A parcel cradle hangs from a drone's landing gear by one of these on each side. It must come off by hand.

Datum: the axis of the side rail, at its middle. The rail is a level carbon tube, 16 mm across, free for 79 mm each way, with upright 5.3 mm holes 62 mm either side of the middle. Two upright aluminium tubes, 22 mm square and 1.5 thick, carry the cradle. Their axes are 47 mm outboard of the rail and 62 mm either side of the middle; their tops are 55 mm below it.

The parcel box slides in along the rail's direction, often crooked. Its side is 28.5 mm outboard and its top 48 mm below the datum. Two thin leads must pass from the rail side into one upright.

A hard landing pulls down with 130 N per side. Yearly need: 100.

The load hangs 47 mm outboard of the rail, so a landing also twists the bracket with 130 N x 47 mm = 6.1 N m. A plain hook would turn on the round rail. Here two M5 hand knobs pass through the jaws and the rail's own holes: they draw the jaws tight and stop the turning.

The jaws form a 16.2 mm bore, open on the inboard side with a flared mouth. The bracket is pushed on from outside, and the knobs screw into inserts in the lower jaw.

Each upright enters a 22.4 mm square socket, 35 mm deep, where it is bonded and riveted through the inner wall.

The inner face is 33 mm outboard, which gives the box 4.5 mm. Its end corners are cut back 8 x 4.5 mm to steer a crooked box in. That guides it past the first column only. The hollow between the columns is open toward the box, with upright edges 46 mm either side of the middle, and the box's top rim, 37 mm high and 3.5 mm proud of its walls, can dip into it. Were these edges square, the corner of a box that leans on the first column, 1 degree askew, would stand 92 mm x tan 1° = 1.6 mm behind the second column's face and catch there. So both are cut back 8 x 4.5 mm as well, which leaves 1.6 mm of wall at the socket's rounded corner. The box then leans 8 mm further back, and its corner comes 100 mm x tan 1° = 1.7 mm behind that face, where it meets a slope 4.5 mm deep.

One piece with jaws, sockets and hollows suits powder printing in PA12. A 100 x 33 mm window, cored columns and pockets remove idle material. An 8 mm passage leads the cable into one upright.

The part in CadQuery (millimetres):

```python
"""Bracket. Its jaws hook over the side rail, whose axis is X, and the red knobs draw them tight."""

import math
import cadquery as cq

LEAD_IN = 0.5
RAIL_Z = 560
SIDE_RAIL_Y = 170
SIDE_RAIL_D = 16
BAR, BAR_WALL, BAR_R, BAR_PLAY, FITTING = 22, 1.5, 2, 0.4, 28
GUIDE = (8, 4.5)
UPRIGHT_X = 62
CRADLE_Y = 217
UPRIGHT_TOP = 505
BRACKET_W, BRACKET_LOW, BRACKET_KNEE, BRACKET_TOP, BRACKET_EDGE, BRACKET_BACK, BRACKET_CHIN = 156, 470, 519, 574, 209, 157, 544
BRACKET_WINDOW, BRACKET_WINDOW_H = 100, 33
JAW_PLAY = 0.2
BRACKET_RIVET_Z = 487
RIVET_HOLE = 4.1
RIVET_HEAD = 7.5
M5_CLEAR = 5.5


def block(x0, x1, y0, y1, z0, z1):
    return cq.Workplane("XY").box(x1 - x0, y1 - y0, z1 - z0, centered=False).translate((x0, y0, z0))


def prism(corners, start, end):
    return cq.Workplane("YZ", origin=(start, 0, 0)).polyline(corners).close().extrude(end - start)


def bevel(corner, along_x, along_y, start, end):
    """Takes a corner off, so far along each of the plane's axes."""
    return (
        cq.Workplane("XY", origin=(*corner, start))
        .polyline([(0, 0), (along_x, 0), (0, along_y)])
        .close()
        .extrude(end - start)
    )


SOCKET, FIT = (BAR + BAR_PLAY) / 2, FITTING / 2
KNOB_INSERT_Z = BRACKET_CHIN - RAIL_Z


def bar_socket(at, depth):
    """For the square tube, with a lead-in."""
    square = cq.Sketch().rect(2 * SOCKET, 2 * SOCKET).vertices().fillet(BAR_R)
    mouth = cq.Sketch().rect(2 * (SOCKET + LEAD_IN), 2 * (SOCKET + LEAD_IN)).vertices().fillet(BAR_R + LEAD_IN)
    socket = cq.Workplane("XY", origin=at).placeSketch(square).extrude(depth)
    lead_in = cq.Workplane("XY", origin=at).placeSketch(mouth).extrude(2 * LEAD_IN, taper=45)
    return socket, lead_in


def at(y, z):
    return SIDE_RAIL_Y - y, z - RAIL_Z


out, inner, half = CRADLE_Y + FIT, CRADLE_Y - FIT, BRACKET_W / 2
y, low, top = SIDE_RAIL_Y - CRADLE_Y, BRACKET_LOW - RAIL_Z, BRACKET_TOP - RAIL_Z

knee, edge = at(out, BRACKET_KNEE), at(BRACKET_EDGE, BRACKET_TOP)
back_top, back_chin, chin = at(BRACKET_BACK, BRACKET_TOP), at(BRACKET_BACK, BRACKET_CHIN), at(inner - 12, BRACKET_CHIN)
bracket = prism(
    [at(out, BRACKET_LOW), knee, edge, back_top, back_chin, chin, at(inner, BRACKET_KNEE - 3), at(inner, BRACKET_LOW)],
    -half,
    half,
)
for corner, radius in ((knee, 4), (edge, 2), (back_top, 2), (back_chin, 2), (chin, 3)):
    bracket = bracket.edges(cq.selectors.NearestToPointSelector((0, *corner))).fillet(radius)

sill = BRACKET_KNEE - RAIL_Z
bracket = (
    bracket
    .cut(block(-BRACKET_WINDOW / 2, BRACKET_WINDOW / 2, y - FIT, SIDE_RAIL_Y - inner + 19, sill, sill + BRACKET_WINDOW_H))
    .cut(block(-BRACKET_WINDOW / 2 + 4, BRACKET_WINDOW / 2 - 4, y - FIT + 3, y + FIT, low + 3, sill - 3))  # hollow on the inner side
    .cut(block(4 - BRACKET_WINDOW / 2, BRACKET_WINDOW / 2 - 4, SIDE_RAIL_Y - BRACKET_EDGE + 3, -13, sill + BRACKET_WINDOW_H, top - 3))  # and under its top
)
core = [at(out - 4, UPRIGHT_TOP), at(out - 4, BRACKET_KNEE), at(BRACKET_EDGE - 3, BRACKET_TOP - 3), at(SIDE_RAIL_Y + 13, BRACKET_TOP - 3), at(SIDE_RAIL_Y + 13, BRACKET_CHIN + 3), at(inner - 9, BRACKET_CHIN + 3), at(inner + 4, BRACKET_KNEE - 2), at(inner + 4, UPRIGHT_TOP)]

jaw, back = (SIDE_RAIL_D + JAW_PLAY) / 2, SIDE_RAIL_Y - BRACKET_BACK
bracket = bracket.cut(cq.Workplane("YZ", origin=(-half, 0, 0)).circle(jaw).extrude(BRACKET_W))
bracket = bracket.cut(prism([(0, -jaw), (back - 3, -jaw), (back, -jaw - 1), (back, jaw + 1), (back - 3, jaw), (0, jaw)], -half, half))

for x in (-UPRIGHT_X, UPRIGHT_X):
    socket, lead_in = bar_socket((x, y, low), UPRIGHT_TOP - BRACKET_LOW)
    bracket = (
        bracket
        .cut(bevel((math.copysign(half, x), y + FIT), -math.copysign(GUIDE[0], x), -GUIDE[1], low, sill - 3))
        .cut(bevel((math.copysign(BRACKET_WINDOW / 2 - 4, x), y + FIT), math.copysign(GUIDE[0], x), -GUIDE[1], low + 3, sill - 3))  # the hollow's edge, where the box's rim can dip in
        .cut(socket)
        .cut(lead_in)
        .cut(prism(core, x - BAR / 2 + BAR_WALL, x + BAR / 2 - BAR_WALL))
        .cut(cq.Workplane("XY", origin=(x, 0, 0)).circle(M5_CLEAR / 2).extrude(top))
        .cut(cq.Workplane("XY", origin=(x, 0, KNOB_INSERT_Z)).circle(3).extrude(-KNOB_INSERT_Z))
    )

bracket = (
    bracket
    .copyWorkplane(cq.Workplane("ZX", origin=(0, y + FIT, BRACKET_RIVET_Z - RAIL_Z)))
    .pushPoints([(0, -UPRIGHT_X), (0, UPRIGHT_X)])
    .cskHole(RIVET_HOLE, RIVET_HEAD, 120, depth=4)
)

leads = cq.Plane(origin=(UPRIGHT_X, y - 4, UPRIGHT_TOP - RAIL_Z - 3), xDir=(1, 0, 0), normal=(0, 1, 1.3))
bracket = bracket.cut(cq.Workplane(leads).circle(4).extrude(45))  # way for the two leads

result = bracket
```
